Design the rod that links a prosthetic knee's air piston to its drive link. The datum is the 5 mm pin at the top. The link's eye has a radius of 5.5 mm and a bush 6 mm wide, and it swings 39 degrees on the pin. The piston lies 67.5 mm below the datum, has a 14 mm recess for the rod's end, and is held by an M6 screw from underneath. The rod slides 36 mm in a 14 mm bush with a rubber seal and wiper; at the lowest point the wiper's lip is 7 mm below the pin. The link loads the pin with up to an estimated 1,040 N at each step. Low weight matters, because the shin has to be swung.

Every stroke carries the rod through seals, so its surface decides its life. It is aluminium 6061 for low mass, ground to 13.92 mm and hard anodised 0.03 mm thick. Half of that layer grows outward on each side, which brings the rod to 13.95 mm and keeps its play in the bush. The pin's holes and the thread are plugged meanwhile: the layer would narrow the holes from 4.98 to 4.95 mm, too tight for the pin. It starts as drawn bar, cut and turned at the ends, then slotted.

The fork's slot is 6.2 mm wide, 0.1 mm clear of the bush on each side. It ends 6 mm below the pin: that clears the eye by 0.5 mm, and stays 1 mm above the wiper's lip at the bottom of the stroke, so only plain rod meets the seals. The 12 mm pin is pressed into 4.98 mm holes and bears on 2.9 mm in each cheek: 1,040 N / (2 × 2.9 × 5) = 36 MPa. The lower end tapers to 13 mm at 20 degrees, so it opens wiper and seal without cutting them. An M6 thread 15 mm deep takes the piston's screw.

The part in build123d (millimetres):

```python
"""Piston rod, upright, with its lower end at z = 0. The datum, the pin, lies along x at z = 67.5."""

import math
from build123d import *

F = Vector(0, 193)  # the pin, as (y, z) in the whole knee; PISTON_Z and ROD_Z are heights there too
PIN_SEAT_D = 4.98
SMALL_LEAD = 0.3
END_LEAD = 0.6
SEAL_LEAD = 20  # degrees, of every step that a seal is pushed over
FORK_W = 6.2
SLIP = 0.05  # play of the rod in its bush and in the piston's recess
ROD_D, FORK_TOP, FORK_DEPTH, ROD_THREAD_L, ROD_DRILL_L = 14, 6, 6, 15, 18
PISTON_Z = 120.5
ROD_SEAT = 5
ROD_Z = PISTON_Z + ROD_SEAT
SUB = Mode.SUBTRACT


def tan(angle):
    return math.tan(math.radians(angle))


def seal_lead(wide, narrow):
    """The length of the cone that leads a seal from one diameter into the other."""
    return (wide - narrow) / 2 / tan(SEAL_LEAD)


def half_section(corners):
    """The sketch of a round piece through corners (diameter, height), or (diameter, height, chamfer)."""
    spots, outline = [Vector(c[0] / 2, c[1]) for c in corners], []
    for k, (corner, spot) in enumerate(zip(corners, spots)):
        beside = (spots[k - 1], spots[(k + 1) % len(spots)])
        outline += [spot + (other - spot).normalized() * corner[2] for other in beside] if len(corner) > 2 else [spot]
    with BuildSketch(Plane.XZ) as sketch:
        with BuildLine():
            Polyline(outline, close=True)
        make_face()
    return sketch.sketch


def turn(*corners, mode=Mode.ADD):
    revolve(half_section(corners), Axis.Z, mode=mode)


def bore(mouth, *steps, lead=0.0, tip=180):
    """A hole into the plane mouth, in steps of (diameter, depth), with a lead-in and a drill's point of the angle tip."""
    first, depth = steps[0][0], 0
    corners = [(0, 0), (first + 2 * lead, 0), (first, -lead)] if lead else [(0, 0), (first, 0)]
    for k, (d, end) in enumerate(steps):
        corners += [(d, -depth)] * bool(k) + [(d, -end)]
        depth = end
    corners.append((0, -depth - steps[-1][0] / 2 * tan(90 - tip / 2)))
    with BuildPart() as drill:
        turn(*corners)
    add(mouth.location * drill.part, mode=SUB)


def facing(origin, normal):
    return Plane(origin=origin, z_dir=normal)


def across(pivot, x):
    """The plane at x through a pivot, looking outward."""
    return Plane(origin=(x, pivot.X, pivot.Y), x_dir=(0, 1, 0), z_dir=(math.copysign(1, x), 0, 0))


pin, outside, tip = F.Y - ROD_Z, ROD_D - SLIP, ROD_D - 1
with BuildPart() as rod:
    turn((0, 0), (tip, 0), (outside, seal_lead(outside, tip)), (outside, pin + FORK_TOP, 1.5), (0, pin + FORK_TOP))
    with Locations((0, 0, pin - FORK_DEPTH)):
        Box(FORK_W, ROD_D + 1, 20, align=(Align.CENTER, Align.CENTER, Align.MIN), mode=SUB)
    bore(across(Vector(0, pin), ROD_D / 2), (PIN_SEAT_D, ROD_D + 1), lead=END_LEAD)
    bore(facing((0, 0, 0), (0, 0, -1)), (6, ROD_THREAD_L), (5, ROD_DRILL_L), lead=SMALL_LEAD, tip=118)

result = rod.part
```
